On the lid of a pipe crawler, this part carries a tilting sensor head, its servo, a beacon and a Wi-Fi aerial that needs a bare metal ground; 50 a year. In mm from the crawler's middle and front wall, it rests on M3 posts at 29 either side, 38 back, and 14 either side, 58.5 back, 14.5 above the lid, and takes M2 screws at 18.5 right, 35.4 and 68.6 back, and 9.5 left, 43 and 51 back, and a 5 mm lamp at 12.5 right, 36.5 back. The aerial's lug is clamped under the screw of the post at 29 right, 38 back. The head, 12.5 wide and 12 x 12, tilts 45 degrees each way about a cross axis 47 back and 21.5 above the lid, with its leads leaving below. Leads and plugs 3.6 mm high pass underneath, in the wet.

The aerial's ground rules out paint or anodising at its foot, and the place is wet. Stainless sheet stays bare and conductive, so I laser-cut it 1 mm thick and fold it.

It is 71 x 40 mm, enough to take all the feet. Both ends are folded down 6 mm, which stiffens the sheet and shields the plugs at the sides. Below the folds 9.5 mm stays open for leads.

The head's axis lies 6 mm above the top face, and its corners swing at 8.5 mm, so they dip through the sheet. The window is 13.6 x 17 mm. It leaves 0.55 mm at each side of the head, and about 2.5 mm in front and behind for the leads.

Holes are 3.4 mm for the posts, 2.4 mm for the small screws and 5.2 mm for the lamp. All are cut in the flat, in one setting, so servo and pivot line up but for the play of their screws. That is 0.2 mm any way at each, or up to 0.4 mm between the two, so the M2 screws are tightened last, with the head in place and tilting freely.

The model, in FreeCAD:

```python
"""Top frame. z = 0 is its underside; both ends are folded down."""

import math

import FreeCAD as App
import Part
from FreeCAD import Vector

SIDES = (-1, 1)
CLEAR = {2: 2.4, 2.5: 2.9, 3: 3.4, 4: 4.5, 5: 5.5}
TILT_Y = 47
POSTS = [(s * x, y) for x, y in ((29, 38), (14, 58.5)) for s in SIDES]
TOP_W, TOP_YS, TOP_T, TOP_LEG, TOP_BEND_R, TOP_WINDOW = 71, (32, 72), 1, 6, 1, (13.6, 17)
SERVO_SIZE = (18, 20, 8.4)
SERVO_SHAFT = 5
SERVO_TAB_X = 15
SERVO_HOLES = 24
BLOCK_T = 5
PIVOT_POST_X = -9.5
SERVO_MID_Y = TILT_Y + SERVO_SIZE[1] / 2 - SERVO_SHAFT
SERVO_POST_X = SERVO_TAB_X + 1 + BLOCK_T / 2
SERVO_POST_SCREW = 4.6
PIVOT_POST_SCREW = 4
BLOCK_SCREWS = [(SERVO_POST_X, SERVO_MID_Y + s * (SERVO_HOLES / 2 + SERVO_POST_SCREW)) for s in SIDES] + [(PIVOT_POST_X, TILT_Y + s * PIVOT_POST_SCREW) for s in SIDES]
BEACON_AT = (12.5, 36.5)


def top_frame_cuts():
    w, h = TOP_WINDOW
    window = Part.makeBox(w, h, TOP_T + 2, Vector(-w / 2, TILT_Y - h / 2, -1))
    corners = [e for e in window.Edges if e.BoundBox.ZLength > TOP_T]
    cuts = [window.makeFillet(1.5, corners)]
    for places, d in ((POSTS, CLEAR[3]), (BLOCK_SCREWS, CLEAR[2]), ([BEACON_AT], 5.2)):
        for x, y in places:
            cuts.append(Part.makeCylinder(d / 2, TOP_T + 2, Vector(x, y, -1)))
    return cuts


flat = TOP_W / 2 - TOP_T - TOP_BEND_R


def point(x, z):
    return Vector(x, TOP_YS[0], z)


def line(x1, z1, x2, z2):
    return Part.LineSegment(point(x1, z1), point(x2, z2)).toShape()


def bend(side, r):
    c = r * math.sqrt(0.5)
    return Part.Arc(
        point(side * flat, r - TOP_BEND_R),
        point(side * (flat + c), c - TOP_BEND_R),
        point(side * (flat + r), -TOP_BEND_R),
    ).toShape()


def folded_end(side):
    """Edges of one end, from the top face round the leg to the underside."""
    inner, outer = side * (TOP_W / 2 - TOP_T), side * TOP_W / 2
    foot = TOP_T - TOP_LEG
    return [
        bend(side, TOP_BEND_R + TOP_T),
        line(outer, -TOP_BEND_R, outer, foot),
        line(outer, foot, inner, foot),
        line(inner, foot, inner, -TOP_BEND_R),
        bend(side, TOP_BEND_R),
    ]


# Section across the frame: the flat top, two bends and two legs
top = line(-flat, TOP_T, flat, TOP_T)
underside = line(flat, 0, -flat, 0)
section = Part.Face(Part.Wire([top] + folded_end(1) + [underside] + folded_end(-1)[::-1]))
frame = section.extrude(Vector(0, TOP_YS[1] - TOP_YS[0], 0))

result = frame.cut(top_frame_cuts())
Part.show(result)
```
